Sliding this part round a grill's wall sets how much air reaches the fire. Its track is a curved slot between radii of 73.6 and 74.4 mm, 35.8 mm high, with a front opening 22 mm high along its middle. Angles are about the track's axis: the air window, 20 mm wide and 22 mm high, runs from −25° to −8.5°. Screws with 10 mm washers at ±34.5° bound the travel. The part must cover the window fully at one end and clear it at the other, be moved by a finger, and stay where it is left without a catch. During assembly the door passes down through a ring, so nothing may stand further than 79 mm from the axis. It works outdoors beside a warm wall; 10,000 a year.

Friction has to hold the setting, so the slide is its own spring: 0.46 mm stainless 301 strip, rolled tighter than the track so that it presses on both faces once fitted. Rolled to the track's own radius, 74 mm, the leaf would have 0.17 mm free on each face, be loose and not hold its setting. It therefore has a free radius of 60 mm at mid-thickness. Its arc then stands 0.66 mm higher than the track's; 0.34 mm of that takes up the play, and flattening the other 0.32 mm takes about 12 N, which gives some 5 N of friction at a coefficient of 0.2. It is stamped in a progressive die and polished.

In the track it covers 32° of arc, about 41 mm; free, the same length covers 39.5°. Shut, it reaches from −30.5° to +1.5° and overlaps the window by about 7 mm on one side and 13 mm on the other. A turn of 22°, or 28 mm, brings its edge to −8.5° and clears the window. It is 35 mm high, so it laps the window by 6.5 mm above and below.

The finger tab grows from one end, 14 mm high to pass the 22 mm opening. It is bent out by 23° over a 10 mm length, which gives a finger an edge to push and, once fitted, ends 78.6 mm from the axis, inside the 79 mm limit. The sprung leaf's end dips towards the plate and tips the tab in by about 2°: bent by only 20°, the tab would end at 78.1 mm and meet the screw's head about 1 mm before the window is clear.

The part in CadQuery (millimetres):

```python
"""Draft slide. Spring strip, rolled tighter than its track, so that it presses between plate and rails and stays where it is left.

Drawn free, about the axis of its own curve; the track opens it to a radius of 74 mm."""

import math

import cadquery as cq

CORNER = 3
DOOR_R = 73
DOOR_T = 0.61
RAIL_GAP = 0.8
SLIDE_FROM, SLIDE_TO, SLIDE_H, SLIDE_T = -26.5, 5.5, 35, 0.46  # angles as fitted in the track, 4 degrees open from shut
FREE_R = 60  # of the leaf at mid-thickness, before it is fitted
TAB_H, TAB_L, TAB_ANGLE, TAB_BEND, TAB_ROOT = 14, 10, 23, 2, 1.3  # low enough to pass the cradle ring

SLIDE_R = DOOR_R + DOOR_T + (RAIL_GAP - SLIDE_T) / 2

mid = SLIDE_R + SLIDE_T / 2
spread = mid / FREE_R  # the same length covers more degrees when free

leaf = (
    cq.Workplane("XZ")
    .moveTo(FREE_R, 0)
    .rect(SLIDE_T, SLIDE_H)
    .revolve((SLIDE_TO - SLIDE_FROM) * spread, (0, 0, 0), (0, 1, 0))
    .edges("%LINE and (not |Z)")
    .fillet(1)
    .rotate((0, 0, 0), (0, 0, 1), SLIDE_FROM * spread)
)


def bend(radius, angle):
    """The point on the tab's bend at a radius, after a turn in degrees."""
    a = math.radians(angle)
    return (
        TAB_BEND + SLIDE_T / 2 - radius * math.cos(a),
        TAB_ROOT + radius * math.sin(a),
    )


lean = math.radians(TAB_ANGLE)
dx, dy = math.sin(lean), math.cos(lean)

# drawn upright at the end of the leaf, then turned into place
tab = (
    cq.Workplane("XY", origin=(FREE_R, 0, 0))
    .moveTo(-SLIDE_T / 2, 0)
    .lineTo(-SLIDE_T / 2, TAB_ROOT)
    .threePointArc(bend(TAB_BEND + SLIDE_T, TAB_ANGLE / 2), bend(TAB_BEND + SLIDE_T, TAB_ANGLE))
    .line(TAB_L * dx, TAB_L * dy)
    .line(SLIDE_T * dy, -SLIDE_T * dx)
    .line(-TAB_L * dx, -TAB_L * dy)
    .threePointArc(bend(TAB_BEND, TAB_ANGLE / 2), (SLIDE_T / 2, TAB_ROOT))
    .lineTo(SLIDE_T / 2, 0)
    .close()
    .extrude(TAB_H / 2, both=True)
    .faces(">Y")
    .edges("not |Z")
    .fillet(CORNER)
    .rotate((0, 0, 0), (0, 0, 1), SLIDE_TO * spread)
)

result = leaf.union(tab)
```
